We need a head for the lifting column of a wafer robot, 200 a year. It guides the hollow shaft that turns the arm.

Heights count from the column's top end:
- Column: 96 mm outside, 84 mm bore, six M3 threads on a 90 mm circle.
- Bearing 6010, 50 x 80 x 16 mm: from 3 to 19. Its inner ring is pressed on the shaft. A gear holds the shaft endwise, so the outer ring must be free to slide 1.5 mm each way.
- Clamp ring: lies on the head at 19, under the same screws. It is recessed 1.5 mm over the bearing, and so stops the outer ring upward at 20.5.
- Hub drum: turns round the head from 1 upward, with a 105 mm bore. Particles must not get out between them.

A blade blocked 200 mm out pushes sideways with 18 N m / 0.2 m = 90 N, 97 mm up. The gear supports the shaft 358 mm down, so the bearing takes 90 x 455 / 369 = 111 N. Allow 500 N, since a push straight outward near full reach can be stronger. The head must come off for service.

The bearing has to be held sideways but not endwise. Its 80 mm seat therefore goes down to 1.5 mm above the column, which leaves the outer ring 1.5 mm of travel below. A lip with a 74 mm bore catches the ring there.

A spigot of 83.96 mm, 3 mm long, centres the head in the column. At 500 N the seat carries only 500 / (80 x 16) = 0.39 MPa, so the screws set the wall, not the load: 3.3 mm remains between the seat and their 3.4 mm holes.

The rim is 104 mm across. In the drum's 105 mm bore this makes a gap of 0.5 mm, 18 mm long, which serves as the labyrinth without a rubbing seal.

For service, the rim stands out (104 - 96) / 2 = 4 mm past the column all round. A puller grips under it and presses on the shaft's end. The lip brings the bearing along; the pull goes through its balls, so a new bearing is fitted afterwards.

The rim's underside stays plain, with no notch for a lever. A notch 3 mm high, cut in to the column's outside 48 mm from the axis, would reach 0 mm over the column's end, so the lever would have nothing to bear on. It would also take 2 of the labyrinth's 18 mm there.

The part is turned from 6061 tube, then drilled and anodised.

CAD program (CadQuery, mm):

```python
"""Column head."""

import cadquery as cq

CLEAR = {2.5: 2.9, 3: 3.4, 4: 4.5, 5: 5.5, 6: 6.6, 8: 9}
FIT = 0.04
BREAK = 0.3  # lead-in on turned edges
B6010 = (50, 59.6, 80, 16)
COLUMN_BORE = 84
COLUMN_CIRCLE = 90
HEAD_D = 104  # stands out 4 past the column all round, for a puller
HEAD_H = 19
TURN_FLOAT = 1.5  # the gear alone holds the rotation shaft endwise; the upper bearing's outer ring floats this much each way


def make_column_head():
    """Guides the rotation bearing; its rim runs inside the hub as a labyrinth."""
    seat, spigot, bore = HEAD_H - B6010[3] - TURN_FLOAT, COLUMN_BORE - FIT, B6010[2] - 6
    steps = [
        (bore, -3), (spigot, -3), (spigot, 0), (HEAD_D, 0),
        (HEAD_D, HEAD_H), (B6010[2], HEAD_H), (B6010[2], seat), (bore, seat),
    ]
    # both end faces, the bore and the rim have their edges broken
    broken = (
        cq.selectors.StringSyntaxSelector("<Z or >Z")
        + cq.selectors.RadiusNthSelector(0)
        + cq.selectors.RadiusNthSelector(-1)
    )
    head = (
        cq.Workplane("XZ")
        .polyline([(d / 2, z) for d, z in steps])
        .close()
        .revolve(360, (0, 0, 0), (0, 1, 0))
        .edges(broken)
        .chamfer(BREAK)
    )
    holes = (
        cq.Workplane("XY")
        .polarArray(COLUMN_CIRCLE / 2, 0, 360, 6)
        .circle(CLEAR[3] / 2)
        .extrude(HEAD_H)
    )
    return head.cut(holes)


result = make_column_head()
```
